A sweeper's side brush must fold inward when it hits something. Design the arm that carries its gearmotor and swings on an upright 16 mm pin, which is welded into the arm by an 18 mm foot. Datum is the pin, x outboard, y rearward.

The gearmotor hangs beneath, centred at x -17, y -138, on four M5 screws in a 56 mm square. A spring pulls on a post with an M5 thread at x -42, y 0. The block above, 1 mm clear, has a fixed screw head, 10 mm across, pointing down at x 0, y 24. It must limit the swing to 27°, from straight ahead to folded in.

If the machine pushes on against a kerb, 711 N acts on the brush 139 mm below the arm's top. One piece should fit both sides. Wet, gritty surroundings; 400 a year.

The push against a kerb bends the arm out of its plane: 711 × 0.139 = 99 N m. I take 8 mm S355 plate. Across the pin it is 75 mm wide, 51.8 mm without the holes for the pin and the spring post, so the modulus is 51.8 × 8² / 6 = 553 mm³ and the stress 179 MPa, about half of yield. Round the gearmotor's opening the plate is narrower, but the gearbox is bolted flat against it and backs it there.

The swing limit is cut into the plate: a slot 10.2 mm wide on a 24 mm radius, over 27°. The screw head stands in it and meets either end, so no separate stops are needed.

The outline wraps the gearmotor's screws, the pin, the slot and the spring post. Everything is flat and goes right through, so the arm is turned over for the other side.

The laser cuts outline, slot and large holes. The gearmotor's 5.5 mm holes and the M5 thread are made in a jig. With its pin welded in, the arm is zinc-plated.

The part in CadQuery (millimetres):

```python
"""Brush arm."""

from math import acos, atan2, cos, degrees, dist, radians, sin
import cadquery as cq

CLEAR = {3: 3.4, 4: 4.5, 5: 5.5, 6: 6.6, 8: 9, 12: 12.5}


def polar(centre, radius, angle):
    return centre[0] + radius * cos(radians(angle)), centre[1] + radius * sin(radians(angle))


def heading(a, b):
    return degrees(atan2(b[1] - a[1], b[0] - a[0]))


def corners_of(dx, dy, centre=(0, 0)):
    return [(centre[0] + i * dx / 2, centre[1] + j * dy / 2) for i in (1, -1) for j in (1, -1)]


YIELD = 27
YIELD_PIN = 16
STOP_R = 24
STOP_D = 10
ARM_T = 8
ARM_POST = (-42, 0)
BRUSH_AT = (-17, -138)  # inboard of its pin: a push from ahead folds it in, as one from the side does
WORM_SCREWS = 56


def around(circles):
    """The taut outline round circles (x, y, radius), listed anticlockwise."""
    normals = [heading(a, b) - degrees(acos((a[2] - b[2]) / dist(a[:2], b[:2]))) for a, b in zip(circles, circles[1:] + circles[:1])]
    outline = cq.Workplane("XY")
    for k, c in enumerate(circles):
        start, turn = normals[k - 1], (normals[k] - normals[k - 1]) % 360
        first, middle, last = (polar(c, c[2], start + turn * f) for f in (0, 0.5, 1))
        outline = outline.lineTo(*first) if k else outline.moveTo(*first)
        outline = outline.threePointArc(middle, last)
    return outline.close()


x, y = BRUSH_AT
reach = WORM_SCREWS / 2

# stop slot, an arc about the yield pin
slot_r = (STOP_D + 0.2) / 2
inner, outer = STOP_R - slot_r, STOP_R + slot_r
pin = (0, 0)
slot_start = polar(pin, STOP_R, 90)
slot_end = polar(pin, STOP_R, 90 + YIELD)

result = (
    around([(x - reach, y - reach, 9), (x + reach, y - reach, 9), (0, 0, 23), (0, STOP_R, 11), (*slot_end, 11), (*ARM_POST, 10)])
    .pushPoints([pin]).circle((YIELD_PIN + 2.2) / 2)
    .pushPoints([BRUSH_AT]).circle((WORM_SCREWS - 6) / 2)
    .pushPoints(corners_of(WORM_SCREWS, WORM_SCREWS, BRUSH_AT)).circle(CLEAR[5] / 2)
    .pushPoints([ARM_POST]).circle(5 / 2)
    .moveTo(*polar(pin, outer, 90))
    .threePointArc(polar(pin, outer, 90 + YIELD / 2), polar(pin, outer, 90 + YIELD))
    .threePointArc(polar(slot_end, slot_r, 180 + YIELD), polar(pin, inner, 90 + YIELD))
    .threePointArc(polar(pin, inner, 90 + YIELD / 2), polar(pin, inner, 90))
    .threePointArc(polar(slot_start, slot_r, 0), polar(pin, outer, 90))
    .close()
    .extrude(ARM_T / 2, both=True)
)
```
